At the tip of a welding robot's wrist, a small gear drives the tool flange. This part covers the gear and holds the seal that keeps grease in and spatter out. The datum is the flange's axis on the front face of the gear's adapter, z toward the tool.

- Adapter: 86 mm across, 14 mm thick, with four holes for M4 × 30 screws on a 76 mm circle at 45°. They come from the front and hold this part and the adapter to the wrist.
- Gear: its fixed flange, 63.96 mm across, stands out to z 5.
- Tool flange: 50 mm across, turning at 100 rpm; its face lies at z 40, and tools up to 72 mm across are bolted there.
- Seal: 50 × 65 × 6 mm.
- A mark for the flange's zero angle is needed. The flange has its own in the rim of its face, a notch 3.2 mm wide and 3 mm deep, which at zero lies toward −y, midway between two of the screws.
- Volume: 1,500 a year.

The seal must run true to the turning flange, so I centre this part on the gear itself: its 64 mm bore fits over the gear's fixed flange for 5 mm. Bore and seal seat are round and share one axis, which makes it a turned part. 6061-T6 is light at the arm's tip and stands spatter better than plastic.

Outside it starts at the adapter's 86 mm and narrows to 73 mm. It is 34 mm long, which leaves 6 mm to a bolted-on tool. The seal sits in the last 6 mm, in a 65 mm seat.

Four scallops, 8 mm wide, let the M4 heads down to 8 mm above the adapter. An M4 × 30 then keeps 30 − 8 − 14 = 8 mm for the wrist's thread. The scallops leave 1.5 mm of wall behind the seal, the thinnest spot, which carries only the seal's press fit.

A notch in the front face, 3.2 mm wide and 3 mm deep, marks the zero angle.

CAD program (CadQuery, mm):

```python
"""Nose cap."""

import math
import cadquery as cq

CLEARANCE = {3: 3.4, 4: 4.5, 5: 5.5, 6: 6.6, 8: 9, 10: 11, 12: 13.5, 16: 18}
LEAD = 0.5  # lead-in chamfer of bores and shaft ends
NOTCH = (3.2, 3)  # width and depth of the zero marks: a key drops into both of a pair when their axis is at zero

SW6_FLANGE = 64
BARREL_D = 86
NOSE_L = 34
NOSE_D = 73
NOSE_SEAL = (50, 65, 6)
NOSE_PCD, NOSE_SCALLOP = 76, 8
NOSE_RIM = 8  # height of the cylindrical rim, and of the screws' seats
NOSE_SCREW = 4
ZERO6 = NOSE_D / 2 - 2.3  # where the zero mark begins on the nose cap


def notch(start, height, run=10):
    """A zero mark, running out along -Y."""
    width, depth = NOTCH
    return (
        cq.Workplane("XY", origin=(0, -start - (run + width) / 2, height))
        .slot2D(run + width, width, 90)
        .extrude(-depth)
    )


bore, barrel, nose, seal = SW6_FLANGE / 2, BARREL_D / 2, NOSE_D / 2, NOSE_SEAL[1] / 2
shoulder = NOSE_L - NOSE_SEAL[2]
slant = math.hypot(barrel - nose, NOSE_L - NOSE_RIM)

# (radius, height) corners, with the square outside corners chamfered
NOSE_CAP = [
    (bore, LEAD),
    (bore + LEAD, 0),
    (barrel - LEAD, 0),
    (barrel, LEAD),
    (barrel, NOSE_RIM),
    (nose + LEAD * (barrel - nose) / slant, NOSE_L - LEAD * (NOSE_L - NOSE_RIM) / slant),
    (nose - LEAD, NOSE_L),
    (seal + LEAD, NOSE_L),
    (seal, NOSE_L - LEAD),
    (seal, shoulder),
    (bore, shoulder),
]

body = cq.Workplane("XZ").polyline(NOSE_CAP).close().revolve(360, (0, 0, 0), (0, 1, 0))

# Clearance holes
holes = (
    cq.Workplane("XY")
    .polarArray(NOSE_PCD / 2, 45, 360, 4)
    .circle(CLEARANCE[NOSE_SCREW] / 2)
    .extrude(NOSE_RIM)
)

# Scallops for the screw heads, open to the outside
scallops = (
    cq.Workplane("XY", origin=(0, 0, NOSE_RIM))
    .polarArray(NOSE_PCD / 2 + NOSE_SCALLOP / 2, 45, 360, 4)
    .slot2D(2 * NOSE_SCALLOP, NOSE_SCALLOP)
    .extrude(NOSE_L)
)

result = body.cut(holes).cut(scallops).cut(notch(ZERO6, NOSE_L))
```
